Design the upper of two measuring arms for a digital angle finder; 20,000 a year. Datum: the pivot axis, with the arm running toward -x.

- The tip is 200 mm from the pivot. The other arm is 35 mm wide and the edges must line up when folded.
- It turns on a 9.97 mm journal.
- A friction ring, 33 mm outside and 21 mm inside, presses on its underside. The other arm sweeps past 0.5 mm below, so nothing may protrude there.
- A plastic housing sits on top. It has a 2.6 mm peg at (-17.5, 10.2), and takes 1.6 mm countersunk screws with 3 mm heads from below at (-17.5, -10.2) and (-54.1, ±3).
- It needs millimetres along the +y edge, counted from the tip, and 1/32 inch along the other.
- It hangs on a nail, lives in damp tool bags and is slid along hard work. Limit: 75 g.

Damp and sliding wear call for hardened stainless; I take 420 at 48 HRC. At 1.2 mm thick the arm weighs about 69 g, while 1.5 mm would give 86 g and break the limit.

It is blanked and pierced soft, coined, countersunk, hardened, then ground on its edges and in the bore. The 10 mm bore leaves 0.03 mm of play on the journal. The pivot end is a half circle of 17.5 mm radius, so no corner sticks out as the arms swing.

The screw holes are 1.8 mm, countersunk to 3.2 mm from below. The 3 mm heads sink just under the surface, and 0.5 mm of straight hole remains above the cone. The peg's hole is 2.8 mm.

The ticks are vees 0.2 mm wide and 0.1 mm deep. They run out through the edge, so a mark can be carried straight onto the work. Three lengths separate 1, 5 and 10 mm, except beside the housing, which covers their ends. A 4 mm hole, 10 mm from the tip, takes the nail.

The part in FreeCAD (millimetres):

```python
"""Upper rule."""

import FreeCAD as App
import Part
from FreeCAD import Vector
from math import sqrt

RULE_L, RULE_W = 200, 35
RULE_T = 1.2
HANG_D, HANG_X = 4, 10 - RULE_L
TICK_W = 0.2
MM_TICKS = {10: 7.7, 5: 6.2, 1: 4.7}  # every n-th tick: its length
INCH_TICKS = {32: 9.5, 16: 8, 8: 6.5, 2: 5, 1: 3.5}
INCH_STEP, INCHES, INCH_ZERO = 25.4 / 32, 7, -RULE_W / 2
PIVOT_D = 10
CLEAR_D = 1.8
SINK_D = 3.2
TAIL_SCREW_X, TAIL_SCREW_Y, PEG = -54.1, 3, (-17.5, 10.2)
CASE_SCREWS = [(TAIL_SCREW_X, TAIL_SCREW_Y), (TAIL_SCREW_X, -TAIL_SCREW_Y), (PEG[0], -PEG[1])]
PEG_HOLE_D = 2.8


def tick_length(lengths, n):
    return next(length for every, length in lengths.items() if n % every == 0)


def rule_outline():
    tip = Part.Arc(Vector(0, -RULE_W / 2, 0), Vector(RULE_W / 2, 0, 0), Vector(0, RULE_W / 2, 0)).toShape()
    sides = Part.makePolygon(
        [
            Vector(0, RULE_W / 2, 0),
            Vector(-RULE_L, RULE_W / 2, 0),
            Vector(-RULE_L, -RULE_W / 2, 0),
            Vector(0, -RULE_W / 2, 0),
        ]
    )
    return Part.Face(Part.Wire([tip] + sides.Edges))


def graduations(metric_side):
    """Millimetres from the tip along one edge, 32nds of an inch along the other; each tick runs out through its edge."""
    ticks = [(n - RULE_L, metric_side, tick_length(MM_TICKS, n)) for n in range(1, RULE_L + 1)]
    ticks += [(INCH_ZERO - n * INCH_STEP, -metric_side, tick_length(INCH_TICKS, n)) for n in range(32 * INCHES + 1)]
    flank = TICK_W / sqrt(2)
    return Part.makeCompound(
        [
            Part.makeBox(flank, 2 * length, flank, Vector(-flank / 2, -length, -flank / 2))
            .rotated(Vector(0, 0, 0), Vector(0, 1, 0), 45)
            .translated(Vector(x, side * RULE_W / 2, RULE_T))
            for x, side, length in ticks
        ]
    )


def hole(x, y, diameter):
    return Part.makeCylinder(diameter / 2, RULE_T + 2, Vector(x, y, -1))


rule = rule_outline().extrude(Vector(0, 0, RULE_T))
rule = rule.cut(hole(HANG_X, 0, HANG_D))
rule = rule.cut(hole(0, 0, PIVOT_D))
rule = rule.cut(hole(*PEG, PEG_HOLE_D))
for x, y in CASE_SCREWS:
    rule = rule.cut(hole(x, y, CLEAR_D))
    rule = rule.cut(Part.makeCone(SINK_D / 2, 0, SINK_D / 2, Vector(x, y, 0)))
rule = rule.cut(graduations(1))

result = rule
Part.show(result)
```
